Mud and stones must be kept out of the right-hand running gear of a tracked robot. The datum is the front idler's axis, in the plane of the track's outer side; x runs rearward and z up. The track's inner face wraps wheels of 164 mm radius at (0, 0) and (1454, 0) and one of 194 mm at (1255, 356). The track can shift 5 mm to either side on its wheels, and the front idler gives way up to 40 mm rearward when a stone gets into the track. The play in its guides also lets the idler swing sideways, by 1.8 mm at its axis and 2.7 mm at the cover's front edge. The cover fills that loop without touching the moving rubber. Axle screws stand 5.5 mm out of the datum plane. Three 25 mm standoffs at (972, 320), (487, −38) and (1266, −38) are welded to its back, where it must be flat. The front hub stays visible through a round grille of 104 mm, 2 mm thick and welded behind. The robot may be 1545 mm wide, which leaves 32.5 mm of room outward. We need 30 a year.

A flat sheet this size would drum and dent, and folding can't follow a rim that curves round three wheels. The cover is therefore pressed from 3 mm DC01, a soft drawing steel, then trimmed and pierced.

Its edge follows the loop 4 mm inside the track's inner face. From there a bevel rises 19 mm over 34 mm to a raised rim, which stiffens the whole outline. Inside the rim the sheet drops 18 mm into a flat dish. All walls slope, so one stroke forms them, with radii of 12 mm at the rim and 9 mm at the dish.

The dish's back lies 11 mm outside the datum plane. It clears the axle screws by 5.5 mm and gives the standoffs a flat seat. Round the front hub a cone leads down to an 88 mm hole, which the grille overlaps by 8 mm.

The edge stands clear of the track's side, for the rubber can shift 5 mm outward, and at the front the idler's swing brings it out by 7.7 mm in all. The edge's back lies 9.6 mm outside the datum plane, which leaves 1.9 mm beside the rubber. With the edge 8 mm further in, and a bevel of 27 mm, its back would lie only 1.2 mm outside that plane; shifted rubber would then strike it when the idler gives way, or when a stone presses the track in by more than 4 mm. Moving it out by 5 mm instead of 8 would bring its back to 6.4 mm, which is still 1.3 mm too little at the front. The price is a wider gap: with the track centred it is 10 mm instead of 4, and gravel smaller than that can get in.

The front axle's screw sets the dish's place, for it swings out to 7.3 mm. The grille's back lies at 9 mm, which leaves 1.7 mm; with the dish 2 mm further in it would lie at 7 mm, and the screw could touch it. The standoffs' designer is asked to make them 2 mm longer to suit, 281 mm instead of 279.

The model, in build123d:

```python
"""Right track cover, in mm. It is drawn as the left one, with y up, and then mirrored.

In the result x runs rearward, y down and z outward. The front idler's axis is at (-742, -200), and z = 0 lies 13 outside the track's outer side."""

import math
from build123d import *

PANEL = 3
FRONT_IDLER, REAR_IDLER, SPROCKET = (-742, 200), (712, 200), (513, 556)
IDLER_R = 164
SPROCKET_R = 194
LOOP = [(*FRONT_IDLER, IDLER_R), (*REAR_IDLER, IDLER_R), (*SPROCKET, SPROCKET_R)]
COVER_EDGE, COVER_RIM, COVER_DISH = 753, 772, 754  # from the robot's middle to the outer face; the track's outer side is at 740, and its rubber can come out to 747.7
COVER_INSETS, COVER_DISH_X, COVER_HUB = (4, 38, 72, 106), -598, (86, 52, 44)


def sin(a):
    return math.sin(math.radians(a))


def cos(a):
    return math.cos(math.radians(a))


def tan(a):
    return math.tan(math.radians(a))


def outline(points):
    """A face through corners (x, y) or rounded corners (x, y, radius)."""
    marks = []
    for k, p in enumerate(points):
        before, here, after = (Vector(*q[:2]) for q in (points[k - 1], p, points[(k + 1) % len(points)]))
        if len(p) == 2:
            marks.append([here])
            continue
        u, v = (before - here).normalized(), (after - here).normalized()
        half = u.get_angle(v) / 2
        marks.append([here + u * (p[2] / tan(half)), here + (u + v).normalized() * (p[2] / sin(half) - p[2]), here + v * (p[2] / tan(half))])
    edges = []
    for mark, following in zip(marks, marks[1:] + marks[:1]):
        edges += [Edge.make_three_point_arc(*mark)] if len(mark) == 3 else []
        edges += [Edge.make_line(mark[-1], following[0])] if (mark[-1] - following[0]).length > 1e-6 else []
    face = Face(Wire(edges))
    return face if face.normal_at().Z > 0 else -face


def pane(x0, x1, y0, y1, low=0, high=0):
    """A rectangle, with its lower and upper corners cut off."""
    bottom = [(x0, y0 + low), (x0 + low, y0), (x1 - low, y0), (x1, y0 + low)] if low else [(x0, y0), (x1, y0)]
    top = [(x1, y1 - high), (x1 - high, y1), (x0 + high, y1), (x0, y1 - high)] if high else [(x1, y1), (x0, y1)]
    return outline(bottom + top)


def tangents(wheels, grow=0.0):
    """For each wheel (x, y, r) of a loop that runs anticlockwise: its centre, its radius, and the angles where the loop meets and leaves it."""
    leaves = [math.degrees(math.atan2(b[1] - a[1], b[0] - a[0]) - math.acos((a[2] - b[2]) / math.dist(a[:2], b[:2]))) for a, b in zip(wheels, wheels[1:] + wheels[:1])]
    return [(Vector(x, y), r + grow, leaves[k - 1], leaves[k - 1] + (leaves[k] - leaves[k - 1]) % 360) for k, (x, y, r) in enumerate(wheels)]


def belt_edges(wheels, grow=0.0):
    arcs = [[c + Vector(r * cos(a), r * sin(a)) for a in (a0, (a0 + a1) / 2, a1)] for c, r, a0, a1 in tangents(wheels, grow)]
    return [e for arc, following in zip(arcs, arcs[1:] + arcs[:1]) for e in (Edge.make_three_point_arc(*arc), Edge.make_line(arc[2], following[0]))]


def belt(wheels, grow=0.0):
    """The face inside a taut loop round the wheels."""
    return Face(Wire(belt_edges(wheels, grow)))


def rod(start, end, d, mode=Mode.ADD):
    way = Vector(*end) - Vector(*start)
    add(Solid.make_cylinder(d / 2, way.length, Plane(Vector(*start), z_dir=way)), mode=mode)


def bores(points, z0, z1, d):
    for x, y in points:
        rod((x, y, z0), (x, y, z1), d, Mode.SUBTRACT)


FROM_BASE = (Align.CENTER, Align.CENTER, Align.MIN)


def cover_form(depth):
    """All that lies behind the track cover's outer face, or behind a face that deep in the sheet. z runs outward from the edge."""
    rim, dish, (edge, crest, brink, floor) = COVER_RIM - COVER_EDGE, COVER_DISH - COVER_EDGE, COVER_INSETS
    slip = lambda rise, run: depth * tan(math.degrees(math.atan2(rise, run)) / 2)
    outer, inner, skirt = slip(rim, crest - edge), slip(rim - dish, floor - brink), 20
    hollow = lambda inset, z: Pos(0, 0, z) * (belt(LOOP, -inset) & pane(COVER_DISH_X + inset - brink, 1000, 0, 1000)).face()
    with BuildPart() as form:
        loft([Pos(0, 0, -skirt - depth) * belt(LOOP, skirt * (crest - edge) / rim - edge - outer), Pos(0, 0, rim - depth) * belt(LOOP, -crest - outer)], ruled=True)
        loft([hollow(floor - inner, dish - depth), hollow(brink - inner, rim - depth)], ruled=True, mode=Mode.SUBTRACT)
        with Locations((*FRONT_IDLER, dish - depth)):
            Cone(COVER_HUB[1] + inner, COVER_HUB[0] + inner, rim - dish, align=FROM_BASE, mode=Mode.SUBTRACT)
        fillet(form.edges().filter_by_position(Axis.Z, rim - depth - 0.01, rim).filter_by(lambda e: e.bounding_box().size.Z < 0.01), 12 - depth)
        fillet(form.edges().filter_by_position(Axis.Z, dish - depth - 0.01, dish - depth + 0.01).filter_by(lambda e: e.bounding_box().size.Z < 0.01), 9 + depth)
    return form.part


def make_left_track_cover():
    with BuildPart() as part:
        add(cover_form(0))
        add(cover_form(PANEL), mode=Mode.SUBTRACT)
        extrude(belt(LOOP, -COVER_INSETS[0]), amount=40, both=True, mode=Mode.INTERSECT)
        bores([FRONT_IDLER], -5, 20, 2 * COVER_HUB[2])  # from below the dish's back
    return part.part


piece = make_left_track_cover()

with BuildPart() as part:
    add(piece)
    mirror(about=Plane.XZ, mode=Mode.REPLACE)

result = part.part
```
